Under the nose of a classroom car, a small roller carries part of the weight; this part holds it. Datum: the flat underside of a circuit board, and on it a row of two M4 screws, 16 mm apart. Their button heads, 7.6 mm across, bear on this part from below.

- Roller: 12 mm diameter, 4.6 mm wide. Its axis is parallel to the row, 9.9 mm below the board and 4 mm ahead of the row, midway between the screws.
- Axle: a headed steel pin, 2 mm × 8 mm, with a 2.16 mm knurl for 1.3 mm under its head. It must not turn or creep out.
- The floor is 15.9 mm below the board.
- Load: 1.9 N down, and 0.6 N sideways at the floor when the car turns.
- Sensors hang from the board from 14 mm ahead of the row, and solder tails from 12 mm behind it.
- 10,000 a year, used indoors.

The sideways drag in turns decides the cheeks. They meet the 2 mm base plate over 11 mm, about 1.7 mm thick. Even if one cheek took it all, the stress there would be 0.6 × 13.9/(11 × 1.7²/6) = 1.6 MPa, far below what PA6 bears. Nylon is also tough enough for a knurled pin to bite into without cracking it.

The part is moulded, and two side cores form the pin's holes. These are 1.96 mm, so the 2 mm pin presses in and its knurl locks in the first cheek. The cheeks' faces taper for release. At the axle they stand 5.06 mm apart, which leaves the roller 0.2 mm on each side.

The cheeks end 3.2 mm above the floor. The base plate spreads to both screws through 4.3 mm holes and reaches only 9 mm ahead of the row, clear of the sensors.

CAD program (build123d, mm):

```python
"""Caster fork. z = 0 is the face that bears on the circuit board, y = 0 the row of screws."""

import math
from build123d import *

GRID = 8
M4_CLEAR = 4.3  # ISO 273 fine: the holes for the two M4 screws
DRAFT = 1
SILL_Z = 17.5
CASTER_SCREW_Y = -76
ROLLER_Y = -80
ROLLER_D = 12
ROLLER_PIN_HOLE = 1.96
FORK_T, FORK_GAP, FORK_W = 2, 5, 8
PCB = 1.6
UP = (Align.CENTER, Align.CENTER, Align.MIN)


def post(d, z0, z1, mode=Mode.ADD, draft=0):
    """A round along z; with draft it narrows from z0 to z1."""
    small = d - 2 * abs(z1 - z0) * math.tan(math.radians(draft))
    with Locations((0, 0, min(z0, z1))):
        if draft:
            Cone(*((d / 2, small / 2) if z0 < z1 else (small / 2, d / 2)), abs(z1 - z0), align=UP, mode=mode)
        else:
            Cylinder(d / 2, abs(z1 - z0), align=UP, mode=mode)


def outline(corners, plane=Plane.XY):
    """A face through corners (u, v) or (u, v, radius)."""
    with BuildSketch(plane) as face:
        with BuildLine():
            Polyline(*[c[:2] for c in corners], close=True)
        make_face()
        for u, v, radius in (c for c in corners if len(c) == 3):
            fillet(face.vertices().sort_by_distance((u, v, 0))[0], radius)
    return face.sketch


ahead, drop = ROLLER_Y - CASTER_SCREW_Y, SILL_Z - PCB - ROLLER_D / 2
with BuildPart() as fork:
    with BuildSketch():
        SlotCenterToCenter(2 * GRID, GRID)
        with Locations((0, ahead + 1)):
            RectangleRounded(FORK_W + 1, 12, 1.5)
    extrude(amount=-FORK_T)
    for side in (-1, 1):
        cheek = [(ahead - 4.5, -FORK_T), (ahead - 2.4, -drop - 2.8, 2.5), (ahead + 2.4, -drop - 2.8, 2.5), (ahead + 6.5, -FORK_T)]
        extrude(outline(cheek, Plane.YZ.offset(side * (FORK_GAP / 2 - 0.2))), amount=2, dir=(side, 0, 0))
    # draft on the cheeks' faces
    slope = drop * math.tan(math.radians(DRAFT))
    gap = [(0, -FORK_T), (FORK_GAP / 2 - slope / 2, -FORK_T), (FORK_GAP / 2 + slope, -2 * drop), (0, -2 * drop)]
    flank = [(FORK_W / 2 + slope / 2, -FORK_T), (FORK_W, -FORK_T), (FORK_W, -2 * drop), (FORK_W / 2 - slope, -2 * drop)]
    for cut in (gap, flank):
        for side in (-1, 1):
            extrude(outline([(side * x, z) for x, z in cut], Plane.XZ), amount=15, both=True, mode=Mode.SUBTRACT)
    with Locations((-GRID, 0), (GRID, 0)):
        post(M4_CLEAR, -FORK_T, 0, Mode.SUBTRACT)
    with Locations(Location((0, ahead, -drop), (0, 90, 0))):
        post(ROLLER_PIN_HOLE, -FORK_W, FORK_W, Mode.SUBTRACT)  # the pin's knurl bites in here

result = fork.part
```
